Design a springy contact strip that earths a slide-in module to its slot and closes the gap between them against radio leakage. Two go on each module, 8,000 a year.

It sits on a 1 mm steel sheet; the sheet's outer face is the datum. The slot's wall slides over it from rear to front on insertion, and back on withdrawal, and stays 1.6 mm above the datum. The sheet has two rows of six slots, 9.5 mm apart along the row, each 5.6 mm long. A 7 mm web lies between the rows. The front slots are 1.2 mm wide and the rear ones 2.5 mm.

The strip must be fitted and replaced by hand, stay on the sheet during withdrawal and spring back after long compression. It works in indoor air.

Long compression asks for hard spring material and low strain, so I use 301 spring stainless only 0.05 mm thick, formed in a progressive die and nickel-plated for contact. Free height is 2.4 mm, so the wall presses it down 0.8 mm, a third.

The section is an arch with a 3.5 mm crest radius, easy for the wall to ride over from either side. Slits of 0.45 mm divide it into 11 fingers 4.3 mm wide, each touching by itself. Narrow rails along both edges hold them together.

Every second finger ends in hooks that pass through the slots, with 0.65 mm to spare at each side. Front hooks reach 0.6 mm under the web and snap in. Rear ones reach 2.1 mm. On withdrawal the wall drags the strip rearward, so the arch spreads at the rear, by an estimated 1.65 mm, and those hooks still hold. The front hooks' hold on insertion, and set, are to be tested.

The part in CadQuery (millimetres):

```python
"""Long finger strip. Along x; z = 0 is the face of the sheet that it hooks into."""

from math import cos, radians, sin
import cadquery as cq

SHEET_T = 1
FINGER_PITCH = 4.75
SLIT = 0.45
LONG_FINGERS = 11
HOOK_L = {-1: 0.6, 1: 2.1}
STRIP_T, CREST_R, HOOK_R, SLOPE, SLOPE_L, RAIL_W = 0.05, 3.5, 0.2, 50, 1.5, 0.7


def polar(radius, angle, center=(0, 0)):
    return center[0] + radius * cos(radians(angle)), center[1] + radius * sin(radians(angle))


def row(count, pitch):
    """Evenly spaced places about zero."""
    return [(i - (count - 1) / 2) * pitch for i in range(count)]


def hooks(fingers):
    return row(fingers, FINGER_PITCH)[::2]


CREST_MID, HOOK_MID = CREST_R + STRIP_T / 2, HOOK_R + STRIP_T / 2
CREST_Z = CREST_MID - CREST_R * cos(radians(SLOPE)) + (SLOPE_L - STRIP_T) * sin(radians(SLOPE))
LEG_L = SHEET_T - HOOK_R - STRIP_T * sin(radians(SLOPE)) - HOOK_R * cos(radians(SLOPE))
fingers = LONG_FINGERS

width = FINGER_PITCH - SLIT

# centres of the bends, in (y, z)
crest = (0, CREST_Z - CREST_MID)
slope_end = polar(SLOPE_L, -SLOPE, polar(CREST_MID, 90 - SLOPE, crest))
knee = polar(-HOOK_MID, 90 - SLOPE, slope_end)
heel = (knee[0], knee[1] - LEG_L)

crest_out, hook_out = CREST_R + STRIP_T, HOOK_R + STRIP_T
strip = (
    cq.Workplane("YZ")
    .moveTo(*polar(crest_out, 90, crest))
    .threePointArc(polar(crest_out, 90 - SLOPE / 2, crest), polar(crest_out, 90 - SLOPE, crest))
    .lineTo(*polar(hook_out, 90 - SLOPE, knee))
    .threePointArc(polar(hook_out, (90 - SLOPE) / 2, knee), polar(hook_out, 0, knee))
    .lineTo(*polar(hook_out, 0, heel))
    .threePointArc(polar(hook_out, -45, heel), polar(hook_out, -90, heel))
    .hLine(-HOOK_L[-1])
    .vLine(STRIP_T)
    .lineTo(*polar(HOOK_R, -90, heel))
    .threePointArc(polar(HOOK_R, -45, heel), polar(HOOK_R, 0, heel))
    .lineTo(*polar(HOOK_R, 0, knee))
    .threePointArc(polar(HOOK_R, (90 - SLOPE) / 2, knee), polar(HOOK_R, 90 - SLOPE, knee))
    .lineTo(*polar(CREST_R, 90 - SLOPE, crest))
    .threePointArc(polar(CREST_R, 90 - SLOPE / 2, crest), polar(CREST_R, 90, crest))
    .close()
    .extrude((fingers * FINGER_PITCH - SLIT) / 2, both=True)
)

# the rail's edge stands on the sheet between the hooks
edge = polar(-STRIP_T, -SLOPE, slope_end)
along = cq.Plane(origin=(0, *edge), xDir=(1, 0, 0), normal=(0, *polar(1, -SLOPE)))
gaps = (
    cq.Workplane(along)
    .pushPoints([(x, 0) for x in row(fingers, FINGER_PITCH)[1::2]])
    .rect(2 * FINGER_PITCH - width, 6 * SHEET_T)
    .extrude(2 * SHEET_T)
)
# slits from rail to rail
slits = (
    cq.Workplane(along)
    .workplane(offset=-RAIL_W)
    .pushPoints([(x, 0) for x in row(fingers - 1, FINGER_PITCH)])
    .rect(SLIT, 2 * CREST_R)
    .extrude(-2 * CREST_R)
)
strip = strip.cut(gaps).cut(slits).mirror("XZ", union=True)

long_hooks = (
    cq.Workplane("XY", origin=(0, heel[0], heel[1] - HOOK_MID))
    .pushPoints([(x, -HOOK_L[1] / 2) for x in hooks(fingers)])
    .box(width, HOOK_L[1], STRIP_T)
)

result = strip.union(long_hooks)
```
